Where the mains cable enters an actuator, a plastic cap meets the housing's cover. This gasket closes the joint on top of the cap.

- It lies on a flat shelf of the cap; the free area is 29.1 x 14.7 mm.
- A wall of the cover, about 2 mm wide, comes down on it along three sides and stops 1.9 mm above the shelf. That gap may vary by a few tenths.
- The slot through which it is put in is 3.9 mm high.
- The cover snaps on by hand, so it must not need much force.
- It must stay in place while the cap is handled.
- Splashing water and dust, IP54, indoors.
- 10,000 a year.

The gap varies and the cover is only snapped on, so the gasket has to be soft and thick rather than firm and thin. Closed-cell foam does this and takes up no water.

It is 3 mm thick. The cover's wall presses it down to 1.9 mm, a squeeze of 1.1 mm or 37%, so a few tenths of error still leave it tight. At 3 mm it also slips into the 3.9 mm slot.

The outline is a plain rectangle of 29.1 x 14.7 mm with 0.5 mm corners. It fills the free area, so the wall finds foam along all three sides. Die cutting from sheet with an adhesive back needs only a simple knife, and the adhesive holds the gasket on the cap until the cover is on.

The model, in FreeCAD:

```python
"""Cap gasket."""

import FreeCAD as App
import Part
from FreeCAD import Vector

UNIT_X = -92.5
UNIT_L = 92
UNIT_WALL = 2.2
CORD_GAP = 1
CAP_X = (-147, -122.5)
CAP_Y = 15
GASKET_T = 3


def rect(x0, x1, y0, y1, height, radius):
    """A rectangular plate on the XY plane with rounded corners."""
    plate = Part.makeBox(x1 - x0, y1 - y0, height, Vector(x0, y0, 0))
    corners = [e for e in plate.Edges if e.BoundBox.ZLength > height / 2]
    return plate.makeFillet(radius, corners)


CAP_PART = UNIT_X - UNIT_L / 2 + UNIT_WALL + CORD_GAP + 0.1 - CAP_X[0]  # the cap's flange, from its outer face
SHELF_Y = (-14.8, 14.3)

gasket = rect(CAP_X[0] + CAP_PART, CAP_X[1] + 2, CAP_Y + SHELF_Y[0], CAP_Y + SHELF_Y[1], GASKET_T, 0.5)

result = gasket
Part.show(result)
```
